In a 10 kV circuit breaker, the tripping mechanism sits between two upright partitions in a steel case. This is the right-hand one; 1,200 a year.

Places are depth/height in mm from the case's front edge and mounting face.
- Case inside: front lip 4, floor 8, roof 438, back 162 down to height 229, then sloping to 221/72. Bend radii are 4 at lip and roof, 8 at the back's knee.
- Damper pad: butts on the left face at the floor, 150 to 210 deep, and passes on the opening blow.
- Main bearing boss, 48 across: 130/130.
- Hold shaft, 12: 105/188; an estimated 2.2 kN as the breaker latches.
- Pressed bearing housing, 20: 58/207.
- Flag shaft, 8: 60/365.
- Pressed 6 mm pins: 46.5/233, 60.7/229.1, 108.9/213.3.
- Spring leg, 0.9: 56.2/219.
- M5 passing: 60/131, 60/149.
- M4 threads: 68/293, 79/293, 37/306, 37/316.
- M3 threads: 91.8/249.4, 102.1/271.6.
- Grommet, hole 22: 125/415.

Everything here is either a hole in one plane or an edge against the case, so a flat plate does the job. It is 4 mm S235, laser cut, with the spring leg's 1.2 hole drilled and the shaft holes and press seats reamed in a jig, and welded into the case.

The outline follows the case's inside. Two corners are cut off by 5 mm to clear the bends at lip and roof, and the knee is rounded to 8 like the sheet. The rear edge stands at 214, so the damper pad, which ends at 210, meets plate over its whole length.

The hold shaft's load gives 2,200 N / (12 x 4 mm) = 46 MPa in its hole, which S235 carries without a boss. That hole is 12.1 and the main boss's is 48.2, so mandrels can line them up before welding. The pins' seats are 5.97, which grips a 6 mm dowel. The M3 and M4 threads are cut into the plate, which holds nearly six turns of M4.

The part in OpenSCAD (millimetres):

```openscad
// Partition B, laid flat and seen from the right: x is the depth, y the height, and z = 0 the left face.

$fn = 96;

function turned(point, angle) =
    [point.x * cos(angle) - point.y * sin(angle), point.x * sin(angle) + point.y * cos(angle)];

PLATE = 4;
BEND = 4;
SNUG = 0.03;  // comes off a reamed hole into which a dowel is pressed
ROOF = 442;
PAD = 4;
FLOOR = PAD + PLATE;
// depths, but KINK and SHELF are heights
BACK = 166;
KINK = 230;
SHELF_FRONT = 224;
SHELF = 76;
DEPTH = 427;
HOOD = [[0, ROOF], [BACK, ROOF], [BACK, KINK], [SHELF_FRONT, SHELF], [DEPTH, SHELF], [DEPTH, PAD], [0, PAD]];
LOOM_HOLE = [125, 415];
BRANCH_GROMMET_D = 22;
MAIN = [130, 130];
BOSS_D = 48;
LATCH_FLAT = 4.5;
LEAF_T = 2;
STOP_D = 6;
HOUSING_SEAT = 20;
TRIP = [58, 207];
TRIP_SWING = 16;
TRIP_STOPS = [
    TRIP + [-LATCH_FLAT - 2 * LEAF_T - STOP_D / 2, 26],
    TRIP + turned([-LATCH_FLAT - LEAF_T + STOP_D / 2, 22], -TRIP_SWING)
];
HOLD = [105, 188];
HOLD_D = 12;
HOLD_SEAT = HOLD_D + 0.1;
RELEASE_SCREWS = [[60, 131], [60, 149]];
LATCH_SPRING_RADIUS = 12;
LATCH_SPRING_BEND = 1.8;
HOLD_SPRING_WIRE = 2;
HOLD_SPRING_RADIUS = 12;
HOLD_SPRING_TAIL_LENGTH = 24;
SPRING_HOLE = 1.2;
LATCH_LEG = [-LATCH_SPRING_BEND, LATCH_SPRING_RADIUS];  // right leg
HOLD_SPRING_WAY = -60;
HOLD_SPRING_TAIL = [4 - HOLD_SPRING_TAIL_LENGTH, HOLD_SPRING_RADIUS];
HOLD_SPRING_PIN = HOLD + turned(HOLD_SPRING_TAIL + [0, (HOLD_SPRING_WIRE + STOP_D) / 2], HOLD_SPRING_WAY);
FLAG = [60, 365];
FLAG_BORE = 8.2;
SWITCH_HOLES = [[-11.1, 5.15], [11.1, -5.15]];
COUNTER_BRACKET_SCREWS = [[37, 306], [37, 316]];
GUIDE_SCREWS = [[68, 293], [79, 293]];
LOCK_SWITCH = [96.95, 260.5];

// A flat piece with round holes [centre, diameter].
module plate(thickness, holes = []) {
    linear_extrude(thickness)
        difference() {
            children();
            for (hole = holes)
                translate(hole[0]) circle(d = hole[1]);
        }
}

// The room under the hood, as far back as depth, with its corners cut clear of the bends.
module wall_face(depth) {
    fillet = BEND + PLATE;
    chamfer = BEND + 1;
    intersection() {
        difference() {
            offset(r = -fillet) offset(delta = fillet)
                offset(delta = -PLATE) polygon(HOOD);
            for (corner = [[PLATE, FLOOR], [BACK - PLATE, ROOF - PLATE], [DEPTH - PLATE, SHELF - PLATE]])
                translate(corner) rotate(45) square(chamfer * sqrt(2), center = true);
        }
        square([depth, ROOF]);
    }
}

STOP_SEAT = STOP_D - SNUG;
BAY_2_HOLES = [[HOLD, HOLD_SEAT], for (p = RELEASE_SCREWS) [p, 5.5]];
LOCK_SWITCH_SCREWS = [for (p = SWITCH_HOLES) LOCK_SWITCH + turned(p, 90)];
holes = [
    each BAY_2_HOLES,
    [TRIP, HOUSING_SEAT],
    [LOOM_HOLE, BRANCH_GROMMET_D],
    [FLAG, FLAG_BORE],
    [TRIP + LATCH_LEG, SPRING_HOLE],
    for (p = concat(TRIP_STOPS, [HOLD_SPRING_PIN])) [p, STOP_SEAT],
    for (p = concat(GUIDE_SCREWS, COUNTER_BRACKET_SCREWS)) [p, 4],
    for (p = LOCK_SWITCH_SCREWS) [p, 3]
];

plate(PLATE, concat([[MAIN, BOSS_D + 0.2]], holes))
    wall_face(SHELF_FRONT - 10);
```
